Design the frame of one sliding door leaf for an outdoor electronics cabinet.

- Datum: the leaf's meeting edge, at mid-height; x runs into the leaf.
- The leaf slides in flocked channels, top, bottom and far side. Their slots are 3.2 mm wide and 8 mm deep, and the top and bottom slot floors are 396 mm apart.
- Shut, the far slot's floor is at x = 360. A second leaf overlaps this one by 28 mm, 7 mm in front.
- The second leaf carries a push lock. Its 5 mm bolt comes through at x = -26, at mid-height, with a stroke of 8 mm. The lock comes within 2 mm of this leaf's front.
- A clear window is to be bonded to the back.
- Load: a hand pull of 150 N on the bolt.
- Rain and sun.
- 40 a year.

The slots ask for a flat leaf about 3 mm thick, and the lock asks for a hole outside the leaf's own edge. One laser-cut piece of 3 mm 5052 does both, with no hinge, catch or fold.

The frame is 360 x 394.5 mm. That leaves 1.5 mm of play in height, so it slides without binding. The border is 26 mm wide: 8 mm runs in the slots and the rest is left for bonding the window.

At mid-height an ear 24 mm wide reaches 38 mm past the meeting edge, behind the other leaf. It stays in the plane of the sheet, so it passes behind the lock. Its hole is 8.4 mm for a 5 mm bolt, which lets the leaves stand 1.7 mm off in any direction and still lock. A 150 N pull on 5 x 3 mm is 10 MPa.

Anodising keeps the edges smooth in the flock and adds less thickness than paint would in a 3.2 mm slot.

The part in build123d (millimetres):

```python
"""Keeper sash."""

from build123d import *

DOOR_W = 716
DOOR_H = 420
TRACK = 20
GROOVE_DEPTH = 9.5
LINER_BASE = 1.5
SASH_W = 360
SASH_T = 3
SASH_BORDER = 26
LOCK_X = 54
SASH_LAP, SASH_PLAY = GROOVE_DEPTH - LINER_BASE, 1.5
SASH_H = DOOR_H - 2 * (TRACK - SASH_LAP) - SASH_PLAY
SASH_REACH = DOOR_W / 2 - (TRACK - SASH_LAP)
EAR_W = 24
LOCK_THREAD = 8
KEEPER_X = 2 * (SASH_W - SASH_REACH) - LOCK_X  # the hole for the lock's bolt
Z = Vector(0, 0, 1)
CUT = Mode.SUBTRACT


def rods(starts, way, d, length, mode=Mode.ADD):
    with Locations(*[Plane(Vector(p), z_dir=way).location for p in starts]):
        Cylinder(d / 2, length, align=(Align.CENTER, Align.CENTER, Align.MIN), mode=mode)


def holes(starts, way, d, depth):
    if starts:
        rods(starts, way, d, depth, CUT)


ear_x = KEEPER_X

root = SASH_BORDER / 2
with BuildPart() as frame:
    with BuildSketch():
        with Locations((SASH_W / 2, 0)):
            RectangleRounded(SASH_W, SASH_H, 2)
            RectangleRounded(SASH_W - 2 * SASH_BORDER, SASH_H - 2 * SASH_BORDER, 3, mode=CUT)
        SlotCenterPoint(((root + ear_x) / 2, 0), (ear_x, 0), EAR_W)
    extrude(amount=SASH_T)
    holes([(ear_x, 0, 0)], Z, LOCK_THREAD + 0.4, SASH_T)

result = frame.part
```
